This part joins the flat deck of a moored buoy to its six side plates and keeps that corner watertight against spray, waves and workboat knocks; the main lifting and mooring loads bypass it. Measured from the buoy's axis and the deck's underside, the 2 mm deck takes 90 rivets of 4 mm on a 223 mm radius, and the 2 mm side plates, leaning inwards 8° going up, have their inner faces at radius 242.6 mm on a rivet row 14 mm down, with 14 rivets per plate. These run in 4° steps from each seam, but skip the last step before the next seam, where the plate is joggled out 2 mm to lap over its neighbour; a tapered liner fills the wedge that this leaves against the part. Marine polyurethane beds every lap. Inside, two lifting pads lie against the deck out to radius 212 mm and backing plates begin 27 mm down; 24 are needed a year, for sea water.

The corner has to lie flat under the deck and flush behind a cone, without a joint of its own where water could enter. One continuous angle ring does that. It is spun from 2 mm 5052 sheet, which forms well and stands sea water; 24 a year can pay for a spinning former but not for press dies.

Both flanges run 10 mm past their rivet rows, about 2.4 hole diameters. That puts the inner edge at radius 213 mm, 1 mm clear of the lifting pads, and the lower edge about 24 mm down, clear of the backing plates. The corner has a 7 mm outside and 5 mm inside radius, which the sheet can follow round the former.

The 4.2 mm holes, 90 in the deck flange and 84 in the side flange, are drilled on assembly through pilots in the clamped deck and plates. A spun ring's small errors then do not matter.

The part in build123d (millimetres):

```python
"""Shoulder ring. Heights count from the buoy's waterline, so the deck's underside lies at z = 408; a slant counts from the waterline along the side."""

import math
from build123d import *

def sin(degrees):
    return math.sin(math.radians(degrees))


def cos(degrees):
    return math.cos(math.radians(degrees))


def tan(degrees):
    return math.tan(math.radians(degrees))


HULL_R = 300
LEAN = 8
SKIN = 2
DECK_Z = 410
PLATES = 6
PLATE_ANGLE = 360 / PLATES
FIRST_SEAM = 26  # bearing of the first row of seam rivets
JOGGLE_FROM = 54
TOP_ROW = 398
RING_EDGE = 10  # from a row to the edge of the ring behind it
HEEL_R = 7
DECK_ROW_R = 223
RIVET_HOLE = 4.2
RIVET_STEP = 4  # degrees along the ring rows
RING_ROW = range(RIVET_STEP, JOGGLE_FROM, RIVET_STEP)
SEAMS = [FIRST_SEAM + PLATE_ANGLE * k for k in range(PLATES)]
DECK_RIVETS = 360 // RIVET_STEP


def side_point(slant, out=0):
    """Radius and height of a point on the side, or so far outside it."""
    return (HULL_R - slant * sin(LEAN) + out * cos(LEAN), slant * cos(LEAN) + out * sin(LEAN))


def side_radius(z, out=0):
    return HULL_R - z * tan(LEAN) + out / cos(LEAN)


def on_side(bearing, slant, out=0):
    """A place on the side whose z points out of the hull."""
    r, z = side_point(slant, out)
    return Rot(0, 0, bearing) * Pos(r, 0, z) * Rot(0, 90 - LEAN, 0)


def polar(r, bearing):
    return (r * cos(bearing), r * sin(bearing))


def circle_of(r, count, start=0):
    return [polar(r, start + 360 * k / count) for k in range(count)]


def nearest(vertices, point):
    return vertices.sort_by_distance((*point, 0))[0]


DECK_RIVET_SPOTS = circle_of(DECK_ROW_R, DECK_RIVETS, RIVET_STEP / 2)
RING_BEARINGS = [seam + step for seam in SEAMS for step in (0, *RING_ROW)]

top, under = DECK_Z - SKIN, DECK_Z - 2 * SKIN
heel, throat = (side_radius(top, -SKIN), top), (side_radius(under, -2 * SKIN), under)
with BuildPart() as ring:
    with BuildSketch(Plane.XZ) as profile:
        Polygon(side_point(TOP_ROW - RING_EDGE, -2 * SKIN), side_point(TOP_ROW - RING_EDGE, -SKIN), heel, (DECK_ROW_R - RING_EDGE, top), (DECK_ROW_R - RING_EDGE, under), throat, align=None)
        fillet(nearest(profile.vertices(), heel), HEEL_R)
        fillet(nearest(profile.vertices(), throat), HEEL_R - SKIN)
    revolve(axis=Axis.Z)
    with Locations(*[on_side(bearing, TOP_ROW, -SKIN) for bearing in RING_BEARINGS], *[Pos(x, y, top) for x, y in DECK_RIVET_SPOTS]):
        Cylinder(RIVET_HOLE / 2, 3 * SKIN, mode=Mode.SUBTRACT)

result = ring.part
```
